- Job: turned by a knob, it drives a nut down against a regulator's spring without moving along its own axis. Clockwise from above must send the nut down.
- Datum: underside of a plastic thrust washer, Ø15 outside and Ø10.3 inside.
- Above it, washer and housing roof have a Ø10.3 hole that ends at +4.5 mm.
- The knob's 7.3 mm square socket runs from +4.5 to +12 mm. It lifts 3 mm and must stay engaged.
- The nut is M8 × 1.25 left-hand and 9.5 mm long, with its first 1.5 mm relieved to Ø8.3. It travels 9 mm.
- A bought retaining clip, 0.7 mm thick for a Ø4 groove, stops the nut at the bottom.
- There is free space down to −33 mm.
- Spring load up to 560 N; torque 1.2 N m.
- Damp air, greased once; 100,000 a year.

The screw has to push up on the washer and stay put, so it needs a collar between thread and journal. Cold heading forms the collar and the square from wire with little waste at 100,000 a year. The left-hand thread is then rolled, the clip groove turned, and the piece zinc plated against damp.

The collar is Ø15 × 1.5 mm and presses on the washer with about 7 MPa at 560 N. Above it a Ø10 journal, 4.2 mm long, turns in the roof. The 7 mm square measures 9.9 mm over its corners, so it passes the same hole. It is 7.5 mm long and keeps 4.2 mm in the socket when the knob is lifted.

The groove starts at −20 mm: 1.5 for the collar, 9.5 for the nut and 9 for its travel. The thread's core carries 17 MPa. The groove lies below the nut, so the spring load never crosses it.

The model, in build123d:

```python
"""Adjusting screw."""

from build123d import *

PLAY = 0.3  # from the journal's end to the top of its hole
PORT_Z = 137.5
BODY_TOP = 25
WASHER_T = 1  # thrust washer
HEAD_Z = PORT_Z + BODY_TOP
TOWER_TOP = 28
ROOF = 24.5
SCREW_D = 8
SCREW_TIP = 6.5
TRAVEL = 9
COLLAR_D, COLLAR_T, JOURNAL_D = 15, 1.5, 10
COLLAR = [(COLLAR_D - 0.6, -COLLAR_T), (COLLAR_D, 0.3 - COLLAR_T), (COLLAR_D, -0.3), (COLLAR_D - 0.6, 0), (JOURNAL_D, 0)]
SQUARE = 7
SQUARE_L = 7.5
NUT_H = 9.5
STOP_CLIP = (4, 9, 0.7)
SCREW_Z = HEAD_Z + ROOF - WASHER_T
JOURNAL_L = HEAD_Z + TOWER_TOP - SCREW_Z - PLAY
CLIP_AT, CLIP_GROOVE = COLLAR_T + NUT_H + TRAVEL, 0.8
SCREW_L = CLIP_AT + 3.5
CUT = Mode.SUBTRACT


def turned(*corners, arc=360, mode=Mode.ADD):
    """Revolves a half section about z; a corner is (diameter, z) or (diameter, z, radius). An arc is centred on +x."""
    with BuildSketch(Plane.XZ.rotated((0, 0, -arc / 2))) as half:
        Polygon(*[(d / 2, z) for d, z, *_ in corners], align=None)
        for d, z, radius in (c for c in corners if len(c) == 3):
            fillet(half.vertices().sort_by_distance((d / 2, z))[0], radius)
    return revolve(half.sketch, Axis.Z, arc, mode=mode)


def tube(outside, bore, low, high, **how):
    return turned((bore, low), (outside, low), (outside, high), (bore, high), **how)


with BuildPart() as screw:
    turned((0, -SCREW_L), (SCREW_TIP, -SCREW_L), (SCREW_TIP, -CLIP_AT), (SCREW_D, -CLIP_AT), (SCREW_D, -COLLAR_T),
           *COLLAR, (JOURNAL_D, JOURNAL_L), (0, JOURNAL_L))
    tube(SCREW_D, STOP_CLIP[0], -CLIP_AT - CLIP_GROOVE, -CLIP_AT, mode=CUT)
    with BuildSketch(Plane.XY.offset(JOURNAL_L)):
        Rectangle(SQUARE, SQUARE)
    extrude(amount=SQUARE_L)

result = screw.part
```
